- Holds a small free-running wheel below each foam wing of a flying toy that also drives on the floor.
- Datum: floor level; x from the leg's middle plane, y to the tail, z up.
- Wing: the underside of its skin lies at z = 25.5 + 0.2y. The pocket around the leg ends at y 17.
- Fin above the wing: a boss comes through a 3.6 mm hole in the foam at y 6 and ends level at z 27.0, with a 1.1 mm hole. A peg, 1.4 mm at its tip, comes through at y 0.5 and ends at z 24.2.
- Wheel: 10 mm across, 2.4 mm wide, centred at y 14, z 5, on a bought steel pin of 1.5 x 5 mm that must stay put.
- Load: up to the whole craft, 0.5 N, plus landing shocks and sideways skids.
- 400,000 a year.

The wheel hangs about 23 mm below the wing, so sideways skids bend the leg most. It has two cheeks joined by a web, an H in section; the web thins from 1.1 mm at the top to 0.74 mm at its lower end. The web stops at z 11.5, which leaves 1.5 mm over the wheel. Each cheek thickens from 0.85 mm at the foot to about 1.4 mm at the top, which is also the draft that the mould needs.

At the top, a 0.8 mm flange, 5.6 x 18 mm, spreads the load under the soft foam. A 1.4 mm screw passes through a level pad into the fin's boss, and the fin's peg in a 1.7 mm hole stops rotation. A short keel ties the screw pad to the leg, because the wheel stands 8 mm behind the screw.

The pin is pressed into 1.45 mm holes, which need one side core. PP withstands hard landings, and the leg is symmetrical, so it fits both wings.

The model, in CadQuery:

```python
"""Wheel leg."""

import math
import cadquery as cq

WHEEL_D = 10
AXLE_D = 1.5
MAIN_WHEEL_Y = 14
DRAFT = 0.6
PRESS = 0.05
CLEAR_D = 1.6
BOSS_D = 3.2
FOAM_T = 3
WING_Z = 28.5
WING_RAKE = 0.2
FIN_SCREW_Y = 6
FIN_PEG_Y = 0.5
FIN_PEG_D = 1.6
LEG_FLANGE = dict(x=(-2.8, 2.8), y=(-1.4, 16.6), t=0.8)
FORK_GAP, FORK_T, FORK_R = 2.8, 0.85, 1.8


def wing_top(y):
    return WING_Z + WING_RAKE * y


def pad(x, y, z):
    """A drafted pad that has its full size at z[0] and narrows toward z[1]."""
    width, length = x[1] - x[0], y[1] - y[0]
    inset = 2 * lean(z[1] - z[0])
    return (
        cq.Workplane("XY", origin=((x[0] + x[1]) / 2, (y[0] + y[1]) / 2, z[0]))
        .rect(width, length)
        .workplane(offset=z[1] - z[0])
        .rect(width - inset, length - inset)
        .loft(ruled=True)
    )


def post(x, y, d, z):
    """A round boss or hole from z[0] up to z[1]."""
    return cq.Workplane("XY", origin=(x, y, z[0])).circle(d / 2).extrude(z[1] - z[0])


def lean(high, draft=DRAFT):
    return abs(high) * math.tan(math.radians(draft))


def under_wing(upper, lower, y=(-32, 32)):
    """The layer between two depths below the wing's top."""
    points = [(v, wing_top(v) - drop) for v, drop in ((y[0], upper), (y[0], lower), (y[1], lower), (y[1], upper))]
    return cq.Workplane("YZ").polyline(points).close().extrude(100, both=True)


def leg_seat(y):
    """The top of a wheel leg's flange, under the wing's skin."""
    return wing_top(y) - FOAM_T


def fork(y, top, width):
    """Two cheeks that hang from the flange and hold the wheel's pin."""
    axle, inner = WHEEL_D / 2, FORK_GAP / 2
    high = top - axle + FORK_R
    cheek = (
        cq.Workplane("YZ")
        .polyline([
            (y - width / 2, top),
            (y - FORK_R, axle - FORK_R),
            (y + FORK_R, axle - FORK_R),
            (y + width / 2, top),
        ])
        .close()
        .extrude(5)
        .edges("|X").edges("<Z").fillet(FORK_R - 0.3)
        .intersect(pad((inner - lean(high), inner + FORK_T + lean(high)), (y - 10, y + 10), (top, top - high)))
        .cut(cq.Workplane("YZ").center(y, axle).circle((AXLE_D - PRESS) / 2).extrude(5))
    )
    return cheek.union(cheek.mirror("YZ"))


LEG_SCREW_Z = leg_seat(FIN_SCREW_Y + BOSS_D / 2) - 1.6

x, y, t = LEG_FLANGE.values()
flange = (
    cq.Workplane("XY", origin=((x[0] + x[1]) / 2, (y[0] + y[1]) / 2, 20))
    .rect(x[1] - x[0], y[1] - y[0])
    .extrude(15)
    .edges("|Z").fillet(1.5)
    .intersect(under_wing(FOAM_T, FOAM_T + t))
)
leg = (
    fork(MAIN_WHEEL_Y, leg_seat(y[1]), 4.2)
    .union(pad((-FORK_GAP / 2 - 0.4, FORK_GAP / 2 + 0.4), (MAIN_WHEEL_Y - 0.55, MAIN_WHEEL_Y + 0.55), (leg_seat(y[1]), WHEEL_D + 1.5)))
    .union(pad((-0.9, 0.9), (FIN_SCREW_Y + 1, MAIN_WHEEL_Y), (LEG_SCREW_Z + 3, LEG_SCREW_Z + 0.02)))  # a keel from the screw to the leg
    .union(pad((-FORK_GAP / 2 - 0.4, FORK_GAP / 2 + 0.4), (MAIN_WHEEL_Y - 1.9, MAIN_WHEEL_Y), (LEG_SCREW_Z + 4, LEG_SCREW_Z + 0.02)))
    .cut(under_wing(-5, FOAM_T + t / 2))
    .union(flange)
    .union(post(0, FIN_SCREW_Y, BOSS_D, (LEG_SCREW_Z, LEG_SCREW_Z + 1.605)))
    .cut(post(0, FIN_SCREW_Y, CLEAR_D, (20, 30)))
    .cut(post(0, FIN_PEG_Y, FIN_PEG_D + 0.1, (20, 30)))
)

result = leg
```
